The ram of a 30 t jack pushes up against a flat thrust plate. A screw in the ram's end closes up to 30 mm of free travel before pumping starts; it is wanted here, 2,000 times a year. Heights count from the ram's end face.

- Ram: 55.8 mm outside, threaded M36 x 3 for 45 mm down from its end. Below that is a hollow 37.5 mm across, open from the ram's foot until the piston is fitted.
- Thrust plate: 20 mm above the ram's end when the screw is home. A ring under the plate, 50 mm inside and 12 mm high, keeps the screw's head centred.
- Load: 294 kN of compression at any setting.
- The user turns it with a 5 mm pin, with the head still inside the ring.
- It must not be possible to run it out too far.

The screw is turned in one piece from 42CrMo4 bar. The 48 mm head has 1 mm a side in the ring and is 20 mm high. With the screw home it sits on the ram's end, and 792 mm² carry the load at 371 MPa.

The shank is 75 mm long: 45 mm of thread in the ram plus 30 mm of extension. Run fully out, it still fills the ram's whole thread. The weakest section is then the 31.6 mm neck under the head, at 294,000 / 784 = 375 MPa, half the yield of 750.

The tail is tapped M12, 20 mm deep. A bolt and washer go in there through the ram's foot. The washer is wider than the thread and stops the screw at 30 mm.

Six holes, 5 mm across and 7 mm deep, lie 4.5 mm above the ram's end. Their tops reach 7 mm and the ring ends at 8 mm, so a pin can always get in.

The model, in CadQuery:

```python
"""Extension screw."""

from math import radians, tan
import cadquery as cq

SADDLE_D, SADDLE_H = 48, 20
TOMMY_D, TOMMY_Z, TOMMY_DEPTH, TOMMY_HOLES = 5, 4.5, 7, 6  # a pin in these turns the saddle, below the locator ring
RAM_THREAD_LENGTH = 45
SCREW_D = 36
EXTENSION = 30
SCREW_NECK_D = 31.6
SCREW_NECK = 6
STOP_THREAD = 12
STOP_TAP_DRILL = 10.2
STOP_TAP_DEPTH = 20
STOP_DRILL_DEPTH = 24
CHAMFER = 1
SCREW_LENGTH = RAM_THREAD_LENGTH + EXTENSION
POINT = tan(radians(59))  # a 118 degree drill's radius over the length of its point


def turned(*outline):
    """The solid that an outline of (diameter, z) corners sweeps about Z."""
    return (
        cq.Workplane("XZ")
        .polyline([(d / 2, z) for d, z in outline])
        .close()
        .revolve(360, (0, 0, 0), (0, 1, 0))
    )


def drilled(d, depth):
    """The room that a twist drill leaves, at full diameter to depth."""
    return turned((0, -1), (d, -1), (d, depth), (0, depth + d / 2 / POINT))


tommy_hole = drilled(TOMMY_D, TOMMY_DEPTH).rotate((0, 0, 0), (0, 1, 0), -90).val()
saddle_holes = (
    cq.Workplane("XY", origin=(0, 0, TOMMY_Z))
    .polarArray(SADDLE_D / 2, 0, 360, TOMMY_HOLES)
    .eachpoint(lambda place: tommy_hole.moved(place), useLocalCoordinates=True)
)

screw = (
    cq.Workplane("XY")
    .circle(SADDLE_D / 2)
    .extrude(SADDLE_H)
    .faces("<Z")
    .workplane()
    .circle(SCREW_NECK_D / 2)
    .extrude(SCREW_NECK)
    .faces("<Z")
    .workplane()
    .circle(SCREW_D / 2)
    .extrude(SCREW_LENGTH - SCREW_NECK)
    .faces("<Z or >Z")
    .edges()
    .chamfer(2 * CHAMFER)
    .cut(drilled(STOP_TAP_DRILL, STOP_DRILL_DEPTH).translate((0, 0, -SCREW_LENGTH)))
    .cut(cq.Workplane("XY", origin=(0, 0, -SCREW_LENGTH)).circle(STOP_THREAD / 2).extrude(STOP_TAP_DEPTH))
    .cut(saddle_holes)
)

result = screw
```
